- Closes an oil-filled robot gearbox and carries two shaft ends and the motor. 2,000 a year.
- Datum: output axis on the joint face; x toward the motor, heights outward.
- Box rim: oval, radius 130 about x 0 and 91 about x 195, 21 wide. M6 threads at (-119, 0), (275, 0), (-76.5, ±91), (4, ±119), (80, ±105), (160, ±89), (227.5, ±73); 6 mm dowels at (-108, ±50).
- Output bearing cup: 100 mm, heights 10 to 26, 5 kN. It is shimmed from outside, under a cap at height 29 with three M6 on a 148 circle.
- Pinion bearing cup at x 114: 35 x 10 mm, its back at 23.75 plus a 0.5 shim, 3 kN.
- Motor at x 195: face at height 25, pilot 50, four M6 on a 110 circle.
- A 150 mm gear at x 114 reaches height 5.
- Oil is filled and checked through M12 plugs.

The cover has to hold two bearings and a motor on exact centres and keep oil in. Grey iron, sand cast, gives the stiffness and the bosses in one piece. The roof is 8 mm thick and starts 9 mm above the joint, clear of the gear.

The two bearing seats differ on purpose. The output seat is bored right through at 100 mm, so its cup slides and the cap can set the preload from outside. The pinion seat is blind, in a 54 mm boss: its cup is pressed in over the shim, and 6.75 mm of iron closes it against oil. Its load is light, 3,000 / (35 x 10) = 9 MPa.

Both bearing seats, the motor's pilot bore and the dowel holes are cut in one set-up, since their distances set the gear mesh. The cover screws sit in wells 4 mm deep, out on the rim, where no hole opens into the oil. Two threaded bosses take the plugs.

The model, in build123d:

```python
"""Gearbox cover. z runs outward along the output axis, and the joint face lies at z = 62: a height in the brief is z - 62."""

import math
from collections import namedtuple
from functools import cache
from build123d import *

DRAFT = 1.5
EDGE = 0.5  # lead-in chamfer
PRESS = 0.02
SHIM = 0.5  # picked from 0.3 to 0.7, to set the preload of the pinion bearings
PITCH = {3: 0.5, 4: 0.7, 5: 0.8, 6: 1, 8: 1.25, 10: 1.5, 12: 1.5, 16: 2, 17: 1, 20: 1.5, 32: 1.5, 33: 2, 60: 2}
CLEAR = {3: 3.4, 4: 4.5, 5: 5.5, 6: 6.6, 8: 9, 10: 11, 16: 18}
Gear = namedtuple("Gear", "module teeth shift z0 z1")
OUTPUT_GEAR, SECOND_PINION = Gear(1.5, 139, -0.4, 30, 56), Gear(1.5, 13, 0.4, 26, 57)
FIRST_GEAR, MOTOR_PINION = Gear(1, 149, -0.4, 57, 67), Gear(1, 13, 0.4, 57, 69)


def centres(a, b):
    return a.module * (a.teeth + b.teeth) / 2


PINION_X = centres(OUTPUT_GEAR, SECOND_PINION)
MOTOR_X = PINION_X + centres(FIRST_GEAR, MOTOR_PINION)
SIDES = (-1, 1)  # right, left


def polar(r, angle, x=0, y=0):
    return x + r * math.cos(math.radians(angle)), y + r * math.sin(math.radians(angle))


def circle_of(d, count, start=0, x=0):
    return [polar(d / 2, start + 360 * k / count, x) for k in range(count)]


def top(z):
    return Pos(0, 0, z)


def under(z):
    return Pos(0, 0, z) * Rot(180, 0, 0)


def spot(place, x=0, y=0, z=0):
    return (place * Pos(x, y, z)).position


def way(place, x=0, y=0, z=0):
    return spot(place, x, y, z) - spot(place)


Cut = namedtuple("Cut", "kind face points d depth through", defaults=[0, False])
CENTRE = [(0, 0)]
DRILL_POINT = 0.18  # height of a 140 degree point, in diameters


def drill_depth(cut):
    return cut.depth + (0 if cut.through else {"tap": 2 * PITCH.get(cut.d, 0), "ream": 1}.get(cut.kind, 0))


def drill_size(cut):
    if cut.kind in ("ream", "dowel"):
        return round(cut.d - 0.2, 1) if cut.d < 13 else round(cut.d) - 0.5
    return round(cut.d - PITCH[cut.d] + 0.01, 1) if cut.kind == "tap" else cut.d


def revolved(points):
    with BuildPart() as part:
        with BuildSketch(Plane.XZ):
            Polygon(*points, align=None)
        revolve(axis=Axis.Z)
    return part.part


def hole_shape(cut):
    r, core, end = cut.d / 2, drill_size(cut) / 2, -drill_depth(cut)
    if cut.kind == "sink":
        return revolved([(0, 0), (r, 0), (0, -r)])
    if cut.kind == "dowel":
        return revolved([(0, 0), (r, 0), (r, end), (core, end), (0, end - 0.6 * core)])
    mouth = [(0, 0), (r + EDGE, 0), (r, -EDGE)] if cut.kind == "bore" else [(0, 0), (r, 0)]
    if cut.through or cut.kind in ("bore", "mill"):
        return revolved([*mouth, (r, end), (0, end)])
    step = [(r, -cut.depth), (core, -cut.depth)] if core < r else []
    return revolved([*mouth, *step, (core, end), (0, end - 2 * core * DRILL_POINT)])


def holes(cuts):
    for cut in cuts:
        with Locations(*places(cut)):
            add(hole_shape(cut), mode=Mode.SUBTRACT)


def places(cut, lift=0):
    return [cut.face * Pos(x, y, lift) for x, y in cut.points]


def disc(d, z0, z1, at=Pos(), points=CENTRE, mode=Mode.ADD, draft=0):
    """A round boss or pocket; with draft it is d across at z1 and widens toward z0."""
    wide = d / 2 + abs(z1 - z0) * math.tan(math.radians(draft))
    with Locations(*[at * Pos(x, y) for x, y in points]):
        add(revolved([(0, z0), (wide, z0), (d / 2, z1), (0, z1)]), mode=mode)


def rounded(points, radius):
    area = sum(a[0] * b[1] - a[1] * b[0] for a, b in zip(points, points[1:] + points[:1]))
    with BuildSketch() as sketch:
        Polygon(*(points if area > 0 else points[::-1]), align=None)
        if radius:
            fillet(sketch.vertices(), radius)
    return sketch.sketch


def panel(x0, x1, y0, y1, radius):
    return rounded([(x0, y0), (x1, y0), (x1, y1), (x0, y1)], radius)


def prism(sketch, z0, z1, at=Pos(), mode=Mode.ADD):
    extrude(at * top(z0) * sketch, amount=z1 - z0, dir=way(at, z=1), mode=mode)


def oval_body(r0, r1, span, z0, z1, edge=0, draft=DRAFT):
    """An oval at z0 that narrows by its draft toward z1, where its edge is rounded."""
    less = abs(z1 - z0) * math.tan(math.radians(draft))
    a = math.degrees(math.acos((r0 - r1) / span))
    sense = math.copysign(1, z1 - z0)

    def half_section(r):
        with BuildSketch(Plane.XZ) as sketch:
            Polygon(*[(0, z0), (r, z0), (r - less, z1), (0, z1)][::int(sense)], align=None)
            if edge:
                fillet(sketch.vertices().sort_by_distance((r, z1))[0], edge)
        return sketch.sketch

    with BuildPart() as part:
        revolve(Rot(0, 0, a) * half_section(r0), Axis.Z, 360 - 2 * a)
        revolve(Pos(span, 0) * Rot(0, 0, -a) * half_section(r1), Axis((span, 0, 0), (0, 0, 1)), 2 * a)
        for s in SIDES:
            extrude(Rot(0, 0, s * a) * Pos(r0 - r1, 0) * half_section(r1), amount=span * math.sin(math.radians(a)), dir=(*polar(1, s * (a - 90)), 0))
        if r0 > r1:
            prism(rounded([(0, 0), polar(r0 - r1, -a), (span, 0), polar(r0 - r1, a)], 0), z0, z1)
    return part.part


Bearing = namedtuple("Bearing", "bore outside width cup", defaults=[0])
OUTPUT_BEARING, PINION_BEARING = Bearing(70, 100, 20, 16), Bearing(15, 35, 11.75, 10)  # 32914, 30202
BOX_SPLIT = 62
BOX_ROOF = 71
BOX_FACE = 79
PINION_SEATS = (SECOND_PINION.z0 - PINION_BEARING.width, 74 + PINION_BEARING.width)
BOX_R, BOX_END_R, BOX_WALL = 130, 91, 21
BOX_SCREWS = [(-119, 0), (MOTOR_X + 80, 0), *[(x, s * y) for s in SIDES for x, y in (polar(119, 130), polar(119, 88), (80, 105), (160, 89), polar(80, 66, MOTOR_X))]]
BOX_DOWELS = [polar(119, 155), polar(119, -155)]
MOTOR_CIRCLE, MOTOR_PILOT, MOTOR_SEAT, PLUG_SEAT = 110, 50, BOX_FACE + 8, BOX_FACE + 3
ROOF_BOSS_D, ROOF_BOSS = 54, 93  # holds and closes the outer seat of the pinion shaft
CAP_SCREWS, CAP_SEAT, CAP_D = circle_of(148, 3, 60), 91, 136
OIL_PLUGS = [polar(92, 112), polar(92, -112)]


def upper_seats(at, motor_seat, motor=(MOTOR_X, 0), turn=0):
    return [Cut("bore", at * under(BOX_ROOF), [(PINION_X, 0)], PINION_BEARING.outside - PRESS, PINION_SEATS[1] + SHIM - BOX_ROOF),
            Cut("bore", at * top(motor_seat), [motor], MOTOR_PILOT, motor_seat - BOX_ROOF, True),
            Cut("tap", at * Pos(*motor, motor_seat), circle_of(MOTOR_CIRCLE, 4, 45 + turn), 6, 10)]


SCREW_WELL = 4
GEARBOX_COVER_CUTS = [
    Cut("bore", under(BOX_ROOF), CENTRE, OUTPUT_BEARING.outside, CAP_SEAT - BOX_ROOF, True),
    *upper_seats(Pos(), MOTOR_SEAT),
    Cut("ream", under(BOX_SPLIT), BOX_DOWELS, 6 + PRESS, 11),
    Cut("mill", top(BOX_FACE), BOX_SCREWS, 14, SCREW_WELL),
    Cut("drill", under(BOX_SPLIT), BOX_SCREWS, CLEAR[6], BOX_FACE - BOX_SPLIT, True),
    Cut("tap", top(CAP_SEAT), CAP_SCREWS, 6, 12),
    Cut("tap", top(PLUG_SEAT), OIL_PLUGS, 12, PLUG_SEAT - BOX_ROOF, True),
]


def cap_body(z0, z1, grow=0):
    disc(CAP_D + grow, z0, z1, draft=3)
    disc(20 + grow, z0, z1, points=CAP_SCREWS, draft=3)


@cache
def gearbox_cover_casting():
    with BuildPart() as cover:
        for z, edge in ((BOX_FACE, 3), (BOX_SPLIT, 0)):
            add(oval_body(BOX_R, BOX_END_R, MOTOR_X, BOX_ROOF, z, edge))
        disc(ROOF_BOSS_D, BOX_FACE - 1, ROOF_BOSS, points=[(PINION_X, 0)], draft=5)
        fillet([e for e in cover.edges().filter_by(GeomType.CIRCLE) if 26 < e.radius < 30], 3)
        cap_body(BOX_FACE - 1, CAP_SEAT, 2)
        loft([Pos(MOTOR_X, 0, z) * panel(-half, half, -half, half, 12) for z, half in ((BOX_FACE - 1, 50.5), (MOTOR_SEAT, 50))])
        disc(22, BOX_FACE - 1, PLUG_SEAT, points=OIL_PLUGS, draft=5)
        add(oval_body(BOX_R - BOX_WALL, BOX_END_R - BOX_WALL, MOTOR_X, BOX_SPLIT - 4, BOX_ROOF, 3), mode=Mode.SUBTRACT)
        disc(92, CAP_SEAT + 4, BOX_ROOF - 1, mode=Mode.SUBTRACT, draft=2)
        disc(42, CAP_SEAT, BOX_ROOF - 1, points=[(MOTOR_X, 0)], mode=Mode.SUBTRACT, draft=2)
    return cover.part


with BuildPart() as part:
    add(gearbox_cover_casting())
    holes(GEARBOX_COVER_CUTS)

result = part.part
```
